Two of these stand 80 mm apart and guide the carriage of a vial crimping press while a handwheel sets its height. Measure from the lower end. Base and bridge each have a socket for it, 25 mm across and 2 mm deep, with their floors 377 mm apart. An M8 screw enters 10 mm from the base and 14.5 mm from the bridge. The carriage slides on PTFE-lined bushes of 25.04 mm bore, in seats that open to 29.2 mm at the mouth. Its underside travels from 120 to 320 mm, and the column itself must stop it at 120 mm. A brass lock pad presses on one column. If the pedal is pressed with the head set too low, the cylinder's 1,319 N acts 84 mm in front of the pair and also lifts the bridge. The press is wiped with 70% ethanol at 5 to 40 °C. We need 1,000 a year.

The bushes fix the diameter at 25 mm and already hold the running clearance. So I saw chromed, hardened linear shaft a little long, face both ends square to 377 mm, because they set the columns upright and the bridge level, and use its surface as sold, without grinding. Its skin is about 60 HRC, so the facing takes a CBN tool, and the stop's cross hole a solid carbide drill and reamer. The chrome also stands the ethanol.

Each end is tapped M8, 17 mm deep, which takes the longer screw's 14.5 mm. 

For the stop I ream a blind 5 mm cross hole at 117.5 mm. A dowel pressed into it has its upper side at 120 mm. The hole is 10.5 mm deep before the drill point, so a 16 mm dowel pressed in 10 mm stands out 6 mm and reaches 3.9 mm past the bush seat's mouth.

Bending is 1,319 × 84 / 2 = 55,000 N mm per column, and 55,000 / 1,534 = 36 MPa. Tripled at the hole's edge, that is about 110 MPa, which this shaft bears. Each lower screw holds the bending over 12 mm, plus half the lift: 55,000 / 12 + 660 = 5,200 N, or 5,200 / 36.6 = 142 MPa.

The model, in CadQuery:

```python
"""Column."""

import cadquery as cq

PITCH = {4: 0.7, 5: 0.8, 6: 1, 8: 1.25, 10: 1.5}
COLUMN_TAP = (8, 17)
DOWEL_D = 5
DOWEL_IN = 10
FOOT_H = 20
BASE_T = 12
COLUMN_D = 25
COLUMN_L = 377
SOCKET = 2
HEIGHT_RANGE = 200
CARRIAGE_T = 40
PLATE_T = 15
BASE_TOP = FOOT_H + BASE_T
BRIDGE_Z = BASE_TOP + COLUMN_L - 2 * SOCKET
CARRIAGE_Z = 211
PLATE_Z = CARRIAGE_Z + CARRIAGE_T
CYL_Z = PLATE_Z + PLATE_T
HIGHEST = BRIDGE_Z - CYL_Z
LOWEST = HIGHEST - HEIGHT_RANGE
STOP_PIN_HOLE = (COLUMN_D / 2, 0, CARRIAGE_Z + LOWEST - DOWEL_D / 2 - (BASE_TOP - SOCKET))


def pointed(place, d, depth):
    """Blind hole that ends in the drill's point."""
    return (
        cq.Workplane("XZ", origin=place)
        .polyline([(1, 0), (1, d / 2), (-depth, d / 2), (-depth - 0.3 * d, 0)])
        .close()
        .revolve(360, (0, 0), (1, 0))
    )


def tapped(body, face, m, depth):
    body = body.faces(face).workplane(origin=(0, 0, 0)).hole(m, depth)
    return (
        body.faces(face)
        .workplane(origin=(0, 0, 0))
        .hole(m - PITCH[m], depth + 2 * PITCH[m])
    )


column = (
    cq.Workplane("XY")
    .circle(COLUMN_D / 2)
    .extrude(COLUMN_L)
    .edges("%CIRCLE")
    .chamfer(0.5)
)
column = tapped(column, "<Z", *COLUMN_TAP)
column = tapped(column, ">Z", *COLUMN_TAP)
column = column.cut(pointed(STOP_PIN_HOLE, DOWEL_D, DOWEL_IN + 0.5))

result = column
```
